Chain idlers sit inside a 15 mm aluminium side plate and need a firm seat that can be fitted from outside.

- Side plate: reamed 25 mm hole, with four M5 threads on a 42 mm circle round it, open to the outside.
- Idler: its 26 mm hub is clamped by an M12 × 25 bolt from inside. The hub is 14 mm long and must start 12 mm in from the plate's inner face.
- The chain pulls in a plane 17 mm in from that face. With 2.3 kN in the chain and a turn of 68° round the idler, the load is 2.6 kN across the axis.
- Inside, the chain leaves no room to spare.
- Outside, nothing is in the way.
- Dry hall, occasional washing nearby. 160 a year.

The load hangs 17 mm off the plate, so the seat needs a thick root and a broad foot. A stud turned from C45 gives both, and zinc keeps rust off.

The shank is 24.94 mm, a close fit in the reamed hole, and 27 mm long: 15 mm of plate plus the 12 mm at which the hub must start. At the plate's inner face, 2.6 kN × 17 mm bends it to about 30 MPa, allowing for the threaded bore.

As there is no room inside, the flange lies outside. It is 58 mm across and 6 mm thick, and four M5 screws on the 42 mm circle hold it against tipping. Their heads lie fully on the flange.

The M12 thread in the end is blind, 15 mm deep. The bolt uses 11 mm of it after the 14 mm hub, so it clamps before it bottoms. A 1 mm chamfer leads the shank into its hole.

The part in CadQuery (millimetres):

```python
"""Idler stud. z = 0 is the plate's outer face, where the flange sits; the shank runs inward, toward -z, and passes the plate's inner face at z = -15."""

import cadquery as cq

FIT = 0.06  # play of a spigot in its bore
PLATE_T = 15
GUARD_T = 12
STUD_D = 25
STUD_L, STUD_R = PLATE_T + GUARD_T, (STUD_D - FIT) / 2
IDLER_STUD = [(0, -STUD_L), (STUD_R - 1, -STUD_L), (STUD_R, 1 - STUD_L), (STUD_R, 0), (29, 0), (29, 5), (28, 6), (0, 6)]

result = cq.Workplane("XZ").polyline(IDLER_STUD).close().revolve(360, (0, 0), (0, 1))

# M5 clearance holes through the flange
result = result.faces(">Z").workplane(origin=(0, 0, 0)).polarArray(21, 0, 360, 4).hole(5.5)

# M12 thread, 15 deep, and its tapping drill three pitches deeper
result = (
    result.faces("<Z").workplane(origin=(0, 0, 0)).hole(12, 15)
    .faces("<Z").workplane(origin=(0, 0, 0)).hole(10.3, 15 + 3 * 1.75)
)
```
